Each arm of the robot swings on a short shaft in this housing, which hangs under the shoulder plate. One design must serve left and right. Datum: the shaft's axis and the housing's inner end.

The plate's underside is 24 mm above the axis. Its 4.5 mm holes lie 15 mm either side of it, at depths of 5 and 27 mm. Two 6802 bearings (15 × 24 × 5 mm) have their outward faces at 0 and 32 mm. On the inner end, two M3 standoffs 34 mm apart, level with the axis, carry the drive.

A 10 mm sleeve stands out from the shaft at 13 mm depth, from 6.4 to 16.4 mm radius, under an 8.5 mm screw head. It points rearwards and must be stopped 18° above level and 48° below, with 11 N m. A pull on the arm adds 100 N along the axis and 20 N m across it. Quantity: 2,000 a year.

The housing has to hold two bearings in line and also be the arm's end stop. One milled 6061-T6 block, 44 mm wide and 32 mm long, does both. Seats 5 mm deep to an M7 fit open at each end, and the 21 mm bore between them leaves shoulders behind the outer rings. With centres 27 mm apart, 20 N m puts 740 N on each bearing.

The sleeve moves in a window 12 mm wide, which gives it 1 mm each side. The window's ends are sloped to lie along the sleeve at 18° and 48°, so it bears on a line rather than a corner. Contact runs from about 9.2 to 16.4 mm radius, and the force is 11 / 0.0128 = 860 N.

The block turns end for end on the other side of the robot, so there is a window in each flank. Between them a wedge of metal remains below the bore and takes the lower stop. Four M4 threads, 9 mm deep, hold it to the plate.

The model, in CadQuery:

```python
"""Pod housing. Both bearings and the servo's standoffs sit in it; z = 0 is its inner face, and -y is up, toward the shoulder plate. With a stop window in each side it serves both pods."""

import math
import cadquery as cq

SMALL_BEARING = (15, 24, 5)
BLOCK_T = 10
BLOCK_FOOT = 24
BLOCK_TOP = 16
BLOCK_SCREWS = 30
POD_HOUSING_W = 44
POD_INNER_Y = 60
POD_OUTER_Y = 92
COUPLING_SCREW_Y = 73
POD_STOPS, POD_STOP_SLEEVE, POD_WINDOW_W = (-18, 48), (5.3, 10, 10), 12  # a sleeve on the cross screw meets the ends of a window in the housing
SERVO_STUDS = 34
SIDES = (-1, 1)


def cos(degrees):
    return math.cos(math.radians(degrees))


def tan(degrees):
    return math.tan(math.radians(degrees))


POD_HOUSING_L = POD_OUTER_Y - POD_INNER_Y
BLOCK_BORE, BLOCK_SEAT, BLOCK_THREAD, STUD_THREAD = 21, SMALL_BEARING[1] - 0.01, 9, 8  # the seat is M7


def block_feet(t):
    return [(s * BLOCK_SCREWS / 2, z) for s in SIDES for z in (-BLOCK_T / 2, BLOCK_T / 2 - t)]


def stop_window(x):
    """The centres (y) of the window's round ends, x from the pod's axis: at each stop the sleeve lies along one end."""
    return [abs(x) * tan(stop) + s * (POD_STOP_SLEEVE[1] / cos(stop) - POD_WINDOW_W) / 2 for s, stop in zip(SIDES, POD_STOPS)]


def window_section(x):
    upper, lower = stop_window(x)
    return (
        cq.Workplane("YZ", origin=(x, (upper + lower) / 2, POD_INNER_Y - COUPLING_SCREW_Y))
        .slot2D(lower - upper + POD_WINDOW_W, POD_WINDOW_W)
        .val()
    )


# It lies under z = 0, with its foot at -y.
housing = (
    cq.Workplane("XY")
    .moveTo(0, (BLOCK_TOP - BLOCK_FOOT) / 2)
    .rect(POD_HOUSING_W, BLOCK_FOOT + BLOCK_TOP)
    .extrude(-POD_HOUSING_L)
    .faces(">Z").workplane(origin=(0, 0, 0))
    .cboreHole(BLOCK_BORE, BLOCK_SEAT, SMALL_BEARING[2])
    .faces("<Z").workplane(origin=(0, 0, -POD_HOUSING_L))
    .circle(BLOCK_SEAT / 2)
    .cutBlind(-SMALL_BEARING[2])
    .faces("<Z or >Z").edges("%CIRCLE").chamfer(0.4)
    .edges("|Z").edges("<Y").fillet(1)
    .edges("|Z").edges(">Y").fillet(12)
)

foot_holes = (
    cq.Workplane("XZ", origin=(0, -BLOCK_FOOT, 0))
    .pushPoints(block_feet(POD_HOUSING_L))
    .circle(4 / 2)
    .extrude(-BLOCK_THREAD)
)
stud_holes = (
    cq.Workplane("XY")
    .pushPoints([(s * SERVO_STUDS / 2, 0) for s in SIDES])
    .circle(3 / 2)
    .extrude(-STUD_THREAD)
)
window = cq.Solid.makeLoft([window_section(x) for x in (-POD_HOUSING_W / 2, 0, POD_HOUSING_W / 2)], True)

result = housing.cut(foot_holes).cut(stud_holes).cut(cq.Workplane(obj=window))
```
